- Forms the upper part of a camera column and bears the tilt shaft, with a camera on each side.
- Datum: the tilt axis where it crosses the column's upright axis; x forward, y along the tilt shaft; mm.
- Below: a tube 100 outside, with a 94 bore 8.3 deep, ends 30 under the axis. A 3 mm pin at (0, 43) sets the direction.
- Above: a cap with an M94 × 1 inside thread seats 30 over the axis; an 89 mm plate lies at 40 and takes two 3 mm dowels, at (-12, 30) and (12, -30), and two M3 screws, at (12, 30) and (-12, -30).
- Four M5 tie rods run upright at (±26, ±28).
- Tilt shaft: two 6804 bearings (20 × 32 × 7), outer faces 37 from the middle. Covers 54 across seat at ±42, with four M3 screws on a 45 circle and an O-ring of 35 × 1.5. They carry the stops for a tilt of -30 to 90°, which turns their screws: the top one lies 15° forward of upright.
- The gear drive is lowered in from above: 36 thick, reaching 36 off the column's axis, with its motor hanging into the tube.
- Load: under 80 N of cameras, 6 N m.
- Rain; in full view.
- 200 a year.

The two tilt bearings must share one line, and the outside must run flush with round neighbours. One piece turned to 100 mm from 110 mm 6061 bar does both. A 32 mm bore goes straight across it, so both seats are cut together. Split halves would need lining up and another seal.

A pocket of 81 × 38 mm, milled from both ends, is open at top and bottom. The drive goes in from above with 1 mm on each side, and motor and wiring hang through. The walls left beside it are 23 mm thick, from the pocket at 19 to the cover's seat at 42. They hold bearing, cover spigot and threads. At its ends the pocket comes within about 3 mm of the O-ring groove in the lower spigot.

The tie rods pass in 8 mm holes and clamp the column from end to end, so its joint with the tube below needs no screws from outside. The cover seats are sunk flats with a face groove for the O-ring. The outside is polished.

CAD program (CadQuery, mm):

```python
"""Tilt housing. Its top is threaded M94 x 1 for the cap; the cross bore seats two 6804 bearings.

z is counted from the ground, so the tilt axis lies at z = 700, along y; +x is forward.
"""

from math import cos, radians, sin
import cadquery as cq

TILT_Z = 700
TILT_RANGE = [-30, 90]
NECK_Z = 558
COLUMN_D = 100
COLUMN_BORE = 94
CAP_Z = 730
NECK_TOP = 670
COLUMN_SPIGOT = 8
TOP_PLATE_Z = 740
SIDE_CAP_PCD = 45
TIE_ROD = (26, 28)
TILT_POCKET = (81, 38, 6.5)
TILT_FLAT = 42
CLOCK_PIN = (0, 43)
TOP_PLATE_DOWELS, TOP_PLATE_SCREWS = [(-12, 30), (12, -30)], [(12, 30), (-12, -30)]
SIDE_CAP_RING = (35, 1.5)
PITCH = {3: 0.5, 4: 0.7, 5: 0.8, 6: 1, 8: 1.25}
REAM_ROOM = 1
FACE_GROOVE = {1.5: (2.1, 1.1), 2: (2.7, 1.5)}  # width and depth for an O-ring's cord


def polar(radius, angle):
    return radius * cos(radians(angle)), radius * sin(radians(angle))


def circle_of(pcd, count, start=0):
    return [polar(pcd / 2, start + 360 * k / count) for k in range(count)]


def corners(u, v, centre=(0, 0)):
    return [(centre[0] + a * u, centre[1] + b * v) for a in (-1, 1) for b in (-1, 1)]


def top(z):
    return cq.Plane.XY(origin=(0, 0, z))


def drill(body, plane, spots, d, depth):
    """Holes into the plane's face; a negative depth goes along its normal."""
    return body.cut(cq.Workplane(plane).pushPoints(spots).circle(d / 2).extrude(-depth))


def tap(body, plane, spots, m, depth):
    """Blind threads, drilled three pitches deeper."""
    body = drill(body, plane, spots, m, depth)
    return drill(body, plane, spots, round(m - PITCH[m] + 0.01, 1), depth + 3 * PITCH[m] * depth / abs(depth))


def ream(body, plane, spots, d, depth):
    """Blind dowel holes, drilled a little deeper."""
    body = drill(body, plane, spots, d, depth)
    return drill(body, plane, spots, d - 0.2, depth + REAM_ROOM * depth / abs(depth))


def face_groove(body, plane, bore, cord):
    width, depth = FACE_GROOVE[cord]
    return body.cut(
        cq.Workplane(plane)
        .circle((bore + cord + width) / 2)
        .circle((bore + cord - width) / 2)
        .extrude(-depth)
    )


def ring_groove(bore, z):
    """A groove for a 1.5 O-ring in a spigot that enters that bore, going up."""
    land, floor = bore / 2 - 0.05, bore / 2 - 1.2
    return [(land, z - 1), (floor, z - 1), (floor, z + 1), (land, z + 1)]


SPIGOT_R, COLUMN_R = COLUMN_BORE / 2 - 0.05, COLUMN_D / 2
COLUMN_RINGS = (NECK_Z + 3.5, NECK_TOP - 3.5, CAP_Z + 1)
TILT_HOUSING = [(0, NECK_TOP - COLUMN_SPIGOT), (SPIGOT_R - 0.5, NECK_TOP - COLUMN_SPIGOT), (SPIGOT_R, NECK_TOP - COLUMN_SPIGOT + 1), *ring_groove(COLUMN_BORE, COLUMN_RINGS[1]),
                (SPIGOT_R, NECK_TOP), (COLUMN_R, NECK_TOP), (COLUMN_R, CAP_Z), (COLUMN_BORE / 2 - 1.2, CAP_Z), (COLUMN_BORE / 2 - 1.2, CAP_Z + 2), (COLUMN_BORE / 2, CAP_Z + 2),
                (COLUMN_BORE / 2, TOP_PLATE_Z - 1), (COLUMN_BORE / 2 - 1, TOP_PLATE_Z), (0, TOP_PLATE_Z)]
TILT_MIDDLE = radians(sum(TILT_RANGE) / 2)
SIDE_FLATS = [
    cq.Plane(origin=(0, s * TILT_FLAT, TILT_Z), xDir=(-cos(TILT_MIDDLE), 0, -sin(TILT_MIDDLE)), normal=(0, s, 0))
    for s in (-1, 1)
]

length, width, radius = TILT_POCKET
pocket = (
    cq.Workplane(top(NECK_TOP - COLUMN_SPIGOT))
    .rect(length, width)
    .extrude(TOP_PLATE_Z - NECK_TOP + COLUMN_SPIGOT)
    .edges("|Z")
    .fillet(radius)
)

housing = cq.Workplane("XZ").polyline(TILT_HOUSING).close().revolve(360, (0, 0), (0, 1)).cut(pocket)
housing = drill(housing, top(TOP_PLATE_Z), corners(*TIE_ROD), 8, 80)
housing = ream(housing, top(TOP_PLATE_Z), TOP_PLATE_DOWELS, 3, 5)
housing = tap(housing, top(TOP_PLATE_Z), TOP_PLATE_SCREWS, 3, 6.5)
housing = ream(housing, top(NECK_TOP - COLUMN_SPIGOT), [CLOCK_PIN], 3, -5)
for flat in SIDE_FLATS:
    housing = drill(housing, flat, [(0, 0)], 56, -10)
    housing = drill(housing, flat, [(0, 0)], 32, TILT_FLAT)
    housing = tap(housing, flat, circle_of(SIDE_CAP_PCD, 4, 45), 3, 6.5)
    housing = face_groove(housing, flat, *SIDE_CAP_RING)

result = housing
```
